Two of these step the speed down in the slow end of a small gearbox: 400,000 a year. Each turns loose on a fixed pin 1.97 thick, greased, both ways, at up to 290 rpm. Module 0.4, 20° pressure angle. Lengths in mm from the gear's front end.

- Slower place: it drives a 23-tooth wheel (z = 0.25 to 3.55, centres 6.7 apart) at 2.3:1. A 10-tooth pinion (from z = 4.1, centres 6.4) drives it at 2.2:1.
- Faster place: it drives its twin's wheel, and is driven by a pinion at z = 4.65 to 7.2.
- Tooth forces at the gearbox's limit, for a moment: 302 N on the driving side, 139 N on the driven side. A cold motor may raise them to 364 N and 168 N for an instant.
- Thrust stops in the slower place: z = -0.15 and 6.55.
- A shaft 3.46 thick passes 6.7 from the pin; in the slower place the flange of its bush, 3.8 across, starts at z = 6.25. The housing wall is 4.9 from the pin.
- The shop cannot grind bores below 3 mm.

The ratios and mating gears give 10 teeth for the pinion and 22 for the wheel. Joined in one piece, they need no press fit to carry 0.6 N m.

Between the pinion's roots and the bore only 0.67 mm of steel remains, too thin to press from powder. The wheel beside the pinion leaves a hob nowhere to run out. So the gear is moulded from 42CrMo4 powder, sintered, reamed and hardened.

The pinion is 4.4 long and covers its mate's full 3.3 mm face: 302 / (3.3 × 0.4 × 0.28) = 820 MPa at the root, against a yield near 1,200. The cold motor's 364 N makes 985 MPa, which the teeth still bear. A 1 mm wheel would reach 1,240 MPa under 139 N, so it is 2 mm wide. The total of 6.4 leaves 0.15 at each stop.

Pinion teeth are shifted out by 0.4 module against undercutting, and wheel teeth in by as much. The wheel is then 9.2 across and clears shaft, flange and wall, the flange by only 0.2. The bore is reamed to 2.03, since hardening may move it and it can't be ground afterwards.

The model, in CadQuery:

```python
"""Long gear."""

from math import acos, cos, degrees, pi, radians, sin, tan
import cadquery as cq

MODULE = 0.4
PRESSURE_ANGLE = radians(20)
ADDENDUM = 0.9
DEDENDUM = 1.2
BACKLASH = 0.05
WHEEL_TEETH = 22
PINION_TEETH = 10
SHIFT = 0.4  # plus on the pinions, minus on the wheels
PIN_D = 2
GEAR_BORE = PIN_D + 0.03  # too small to grind, so reamed over size by what the quench may move it
LONG_WHEEL = 2
LONG_PINION = 4.4
LONG_GEAR_L = LONG_PINION + LONG_WHEEL


def polar(radius, angle):
    return radius * cos(radians(angle)), radius * sin(radians(angle))


def involute(angle):
    return tan(angle) - angle


def gear_outline(teeth, shift, z=0):
    """Involute teeth with full round roots, at height z; one tooth points along +x."""
    pitch = MODULE * teeth / 2
    base = pitch * cos(PRESSURE_ANGLE)
    tip = pitch + MODULE * (shift + ADDENDUM)
    root = pitch + MODULE * (shift - DEDENDUM)
    thickness = MODULE * (pi / 2 + 2 * shift * tan(PRESSURE_ANGLE)) - BACKLASH / 2
    radii = [base + (tip - base) * share for share in (0, 0.1, 0.3, 0.6, 1)]
    flank = [(r, degrees(thickness / 2 / pitch + involute(PRESSURE_ANGLE) - involute(acos(base / r)))) for r in radii]
    foot, crest, step = flank[0][1], flank[-1][1], 360 / teeth
    outline = cq.Workplane("XY", origin=(0, 0, z))
    for middle in (k * step for k in range(teeth)):
        outline = (
            outline.spline([polar(r, middle - half) for r, half in flank])
            .threePointArc(polar(tip, middle), polar(tip, middle + crest))
            .spline([polar(r, middle + half) for r, half in reversed(flank)])
            .threePointArc(polar(root, middle + step / 2), polar(base, middle + step - foot))
        )
    return outline.close()


length = LONG_GEAR_L
wheel = LONG_WHEEL

wheel_z = length - wheel
result = (
    gear_outline(PINION_TEETH, SHIFT)
    .extrude(wheel_z)
    .union(gear_outline(WHEEL_TEETH, -SHIFT, wheel_z).extrude(wheel))
    .faces(">Z")
    .workplane(origin=(0, 0, length))
    .hole(GEAR_BORE)
)
```
